The damper of a prosthetic knee swings up to 4° on this part at every step and 9° in a full bend, and pushes on it with up to 9.05 kN. The damper's eye is 12 mm wide, with a lined bush of 8 mm bore, and stands between two aluminium lugs with reamed 8 mm bores that reach from 6.1 to 22 mm either side of the middle. Inside the leg's cover there are 60 mm across for the whole pin; water, salt and grit get in, a workshop must be able to take the pin out, and 1,000 are made a year.

Two shear planes share the force: 9,050 N / (2 × 50 mm²) = 91 MPa. Bending asks far more: with the force spread evenly along the eye and both lugs, the moment is 9,050 × (12 + 2 × 15.9) / 8 = 49,500 N mm, and over the pin's section modulus of 49.7 mm³ that makes some 1,000 MPa. This is the upper bound, as a bending pin leans on the lugs' inner ends, but a soft pin could stay bent. The bush sees 9,050 / (12 × 8) = 94 MPa, and its lining needs a hard, smooth partner. So the pin is 420 stainless, turned, hardened to 50 HRC, where it yields only at some 1,350 MPa, and ground to 7.97 mm, which slides into both lugs and the bush by hand. It stands fresh water, but can pit in salt water and needs a rinse afterwards.

It is 50 mm long, 3 mm past each lug. A groove 0.8 mm wide and 6 mm across lies just outside each lug's face and takes a standard retaining clip. Nothing is pressed or riveted, so the pin comes out once one clip is off. The grooves lie outside the lugs, where the pin carries no shear. Both ends are chamfered 0.4 mm to lead through the bush without scraping its lining.

The part in CadQuery (millimetres):

```python
"""Pivot pin."""

import cadquery as cq

SIDES = (-1, 1)
LEAD = 0.4  # lead-in chamfer
LUG_HALF = 22
PIN_D, PIN_END, CLIP_GAP, CLIP_D, CLIP_T = 8, 3, 0.1, 6, 0.7
PIN_FIT = PIN_D - 0.03


def groove(r0, r1, z, width):
    return cq.Workplane("XY", origin=(0, 0, z - width / 2)).circle(r1).circle(r0).extrude(width)


end = LUG_HALF + PIN_END
p = (
    cq.Workplane("XY", origin=(0, 0, -end))
    .circle(PIN_FIT / 2)
    .extrude(2 * end)
    .edges("%CIRCLE")
    .chamfer(LEAD)
)
for s in SIDES:
    p = p.cut(groove(CLIP_D / 2, PIN_D, s * (LUG_HALF + CLIP_GAP + CLIP_T / 2), CLIP_T + 0.1))

result = p
```
